The red rear wall of our printing chamber gets a dark border round its working area. It carries no load, but it lives in air at 60 °C and gets wiped.

Take x from the wall's middle and z from the bench top on which the machine stands; the chamber's own floor is at z 530. Screws come through the wall from behind and stand 4.1 mm out of its face: M3, at x ±139.5, z 585, 810 and 1050, and one at x 0, z 1077. On each side the border has to pass between instrument plates that end 122 mm from the middle and lamp housings that begin at 146. A rubber kerb covers the wall's foot up to z 570, and the roof is at z 1094. We build 300 machines a year.

The screws come from behind, so the border itself must hold their threads. I cut it by laser from 4.76 mm 5052 sheet, tap it M3 and powder coat it dark. The screws engage over 4.1 mm, about eight turns, and end 0.7 mm below the front face.

It is one piece, an upside-down U 291 wide, so there are no joints at the corners. The legs are 12 mm wide and centred on the screws, which leaves 4.5 mm of metal on each side of a thread. They run from 133.5 to 145.5 mm off the middle, clear of the instrument plates and 0.5 mm from the lamps.

The foot stays open, because the kerb already finishes the wall there. The legs start at z 572, 2 mm above it. The top edge is at z 1083.

The part in CadQuery (millimetres):

```python
"""Wall trim."""

import cadquery as cq

SIDES = (-1, 1)


def pair(x, *rows):
    """Places at -x and +x in each row."""
    return [(s * x, v) for v in rows for s in SIDES]


HEIGHT = 1100
DECK_TOP = 530
KERB_H = 40
TRIM_X, TRIM_W, TRIM_Z0, TRIM_TOP, TRIM_T = 145.5, 12, DECK_TOP + KERB_H + 2, 1083, 4.76
TRIM_SCREWS = [*pair(TRIM_X - TRIM_W / 2, 585, 810, 1050), (0, TRIM_TOP - TRIM_W / 2)]


def panel(width, z0, z1, thickness, low_r, high_r=None):
    """An upright plate with round corners, its back at y = 0."""
    return (
        cq.Workplane("XZ")
        .center(0, (z0 + z1) / 2)
        .rect(width, z1 - z0)
        .extrude(thickness)
        .edges("|Y").edges("<Z").fillet(low_r)
        .edges("|Y").edges(">Z").fillet(high_r or low_r)
    )


opening_top = TRIM_TOP - TRIM_W
opening = panel(2 * (TRIM_X - TRIM_W), opening_top - HEIGHT, opening_top, TRIM_T, 16)
screw_holes = cq.Workplane("XZ").pushPoints(TRIM_SCREWS).circle(3 / 2).extrude(TRIM_T)

trim = panel(2 * TRIM_X, TRIM_Z0, TRIM_TOP, TRIM_T, 2, 6).cut(opening).cut(screw_holes)

result = trim
```
